In a toy's lift gearbox this gear also serves as one side of an overload clutch, so that a trapped finger stops the lift. Measure from the clutch plane.

- It turns and slides on a 4 mm steel spindle.
- The other clutch side, in acetal, has 10 radial ridges: 0.9 mm high, crest 0.6 mm wide, flanks at 35 degrees, between 6.5 and 10.3 mm radius.
- A coil spring (8.4 mm outside, 1 mm wire) presses it there with 23 N. The spring's near end must lie 3 mm from the clutch plane.
- An acetal pinion with 12 teeth, module 0.8, shift +0.3, drives it 3:1 at 19.2 mm centres. The pinion extends from 0.4 mm beyond the clutch plane to 9.4 mm on the spring's side.
- Begin to slip at roughly 0.2 to 0.25 N m, staying in mesh meanwhile.
- Greased and enclosed. Quantity: 50,000 a year.

Both mating parts are acetal, so nylon is the better partner: it wears little against them and stands the knocks of a slipping clutch. It is moulded with its teeth and clutch grooves in one shot.

The drive fixes 36 teeth of module 0.8. Ten grooves in the front face match the ridges in section and are 0.2 mm longer at each end, so the ridges' ends stay clear and their flanks carry the torque. Slip begins at 23 N x 8.4 mm x tan(35 + 14) = 0.22 N m, with friction of 0.25.

While slipping, the gear climbs 0.9 mm toward the spring. It is 8 mm wide, so it then reaches 8.9 mm and stays on the pinion.

The back is hollowed 5 mm deep, which leaves a 3 mm web. The spring sits in this hollow, round a hub of about 6 mm that centres it. The 4.12 mm bore runs the full 8 mm, so the gear slides without tilting.

The model, in FreeCAD:

```python
"""Second lift gear. Loose on the clutch spindle; z = 0 is the grooved face that the spring presses on the ridged side of the clutch."""

import FreeCAD as App
import Part
from FreeCAD import Vector
from math import acos, cos, degrees, pi, radians, sin, tan

DRAFT = 1


def polar(r, angle):
    return Vector(r * cos(radians(angle)), r * sin(radians(angle)), 0)


LIFT_STAGES = ((0.5, 11, 55), (0.8, 12, 36), (1.25, 10, 40))
SECOND_LIFT_X = (-2.4, 5.6)
CLUTCH_D = 4
CLUTCH_TEETH, CLUTCH_RING, CLUTCH_RIDGE, CLUTCH_FLANK = 10, (6.5, 10.3), (0.6, 0.9), 35  # a ridge: its crest and height
CLUTCH_SPRING = (1, 8.4, 11.5)
CLUTCH_SEAT = 2.6


def backlash(m):
    return round(0.08 * m + 0.03, 2)


def tip_diameter(m, z, shift):
    return m * (z + 2 + 2 * shift) - 0.06


def gear(m, z, shift=0):
    """20 degree involute teeth, the first on +x."""
    r, alpha = m * z / 2, radians(20)
    base, tip, root = r * cos(alpha), tip_diameter(m, z, shift) / 2, r - m * (1.25 - shift)
    involute = lambda a: tan(a) - a
    half = lambda q: degrees((m * (pi / 2 + 2 * shift * tan(alpha)) - backlash(m)) / (2 * r) + involute(alpha) - involute(acos(min(base / q, 1))))
    low = base if base > root + 0.1 else root
    flank = [(q, half(q)) for q in (low, low + 0.45 * (tip - low), tip)]
    edges = []
    for k in range(z):
        a = 360 * k / z
        rise = [polar(q, a - h) for q, h in flank]
        fall = [polar(q, a + h) for q, h in reversed(flank)]
        foot = polar(root, a + flank[0][1])
        if low > root:
            edges.append(Part.LineSegment(polar(root, a - flank[0][1]), rise[0]).toShape())
        edges.append(Part.Arc(*rise).toShape())
        edges.append(Part.LineSegment(rise[-1], fall[0]).toShape())
        edges.append(Part.Arc(*fall).toShape())
        if low > root:
            edges.append(Part.LineSegment(fall[-1], foot).toShape())
        edges.append(Part.LineSegment(foot, polar(root, 360 * ((k + 1) % z) / z - flank[0][1])).toShape())
    return Part.Face(Part.Wire(edges))


def shift_of(stage):
    """Small pinions are shifted out, and their wheels in by as much."""
    return 0.35 if stage[1] < 12 else 0.3


def wheel_of(stage):
    return gear(stage[0], stage[2], -shift_of(stage))


def clutch_face():
    """The grooves under z = 0 that the radial ridges of the clutch lie in."""
    (inner, outer), (crest, high), more = CLUTCH_RING, CLUTCH_RIDGE, 0.2
    base = crest / 2 + high / tan(radians(CLUTCH_FLANK))
    x = inner - more
    profile = Part.makePolygon([
        Vector(x, -base, 0),
        Vector(x, -crest / 2, -high),
        Vector(x, crest / 2, -high),
        Vector(x, base, 0),
        Vector(x, -base, 0),
    ])
    ridge = Part.Face(profile).extrude(Vector(outer - inner + 2 * more, 0, 0))
    return [ridge.rotated(Vector(0, 0, 0), Vector(0, 0, 1), 360 * k / CLUTCH_TEETH) for k in range(CLUTCH_TEETH)]


left, right = SECOND_LIFT_X
bottom = Vector(0, 0, left - right)
wheel = wheel_of(LIFT_STAGES[1]).extrude(bottom)

# the spring's pocket, around a hub; both walls have draft
depth = CLUTCH_SEAT - left
taper = depth * tan(radians(DRAFT))
rim_r = 22.6 / 2
hub_r = (CLUTCH_SPRING[1] - 2 * CLUTCH_SPRING[0] - 0.35) / 2
pocket = Part.makeCone(rim_r, rim_r - taper, depth, bottom)
pocket = pocket.cut(Part.makeCone(hub_r, hub_r + taper, depth, bottom))
wheel = wheel.cut(pocket)

for groove in clutch_face():
    wheel = wheel.cut(groove)

result = wheel.cut(Part.makeCylinder((CLUTCH_D + 0.12) / 2, right - left, bottom))
Part.show(result)
```
